A waiter robot's arms unbolt for repair, yet the tray they hold must come back level each time. This plate ends the shoulder bar and receives the arm. Datum: the bar's axis, at the joint face; heights are upward.

- Bar: 25 x 25 x 2 mm steel tube, whose end is 8 mm behind the joint face; welded.
- Arm: an 8 mm steel flange, 31 mm wide, from -56 to 38 mm. It has 9 mm holes for M8 at heights -5.5 and 28. For 6 x 16 mm dowels it has a slot 9.5 mm to one side at height 19, and a hole 9.5 mm to the other side at -19.
- The inside of the joint can't be reached with a spanner.
- Moment in the joint's plane: 100 N m, from a guest leaning on the tray.
- Left and right must end up in line.
- Quantity: 200 a year.

Because nobody can hold a nut behind the joint, the plate itself takes the threads. It is 8 mm S235, laser-cut, which gives M8 a full diameter of thread and fills the space between tube and joint face.

Screws in clearance holes would let the arm turn before they bear, so the dowels take the moment. They stand 42 mm apart, and each carries 100,000/42 = 2.4 kN, or about 50 MPa on the plate. Their holes are 5.98 mm, so the dowels press in here and stay when the arm comes off. A 0.5 mm countersink at the joint face leads them in.

The outline is 33 x 66 mm, from -28 to 38, which encloses tube and dowels. The lower thread opens into the tube's bore. Welding pulls plates out of place, so threads and dowel holes are finished only after it, with both shoulders in one set-up.

CAD program (CadQuery, mm):

```python
"""Shoulder plate. The tube's end lies on z = 0 and the joint face on z = 8; y is the height from the bar's axis."""

import cadquery as cq

SIDES = (1, -1)  # signs for the upper dowel and the lower one
LEAD_IN = 0.5
ARM_BOLTS = (-5.5, 28)
SHOULDER_PLATE = (33, -28, 38)
SHOULDER_T = 8
DOWEL = (6, 16)
DOWEL_AT = (9.5, 19)
DOWEL_TIGHT = 5.98
DOWELS = [(s * DOWEL_AT[0], s * DOWEL_AT[1]) for s in SIDES]

size = SHOULDER_PLATE
d = 8
dowels = DOWELS
dowel_d = DOWEL_TIGHT

plate = (
    cq.Workplane("XY")
    .center(0, (size[1] + size[2]) / 2)
    .rect(size[0], size[2] - size[1])
    .extrude(SHOULDER_T)
    .edges("|Z")
    .fillet(8)
    .faces(">Z")
    .workplane(origin=(0, 0, 0))
    .pushPoints([(0, y) for y in ARM_BOLTS])
    .hole(d)
    .faces(">Z")
    .workplane(origin=(0, 0, 0))
    .pushPoints(dowels)
    .cskHole(dowel_d, DOWEL[0] + 2 * LEAD_IN, 90)
)

result = plate
```
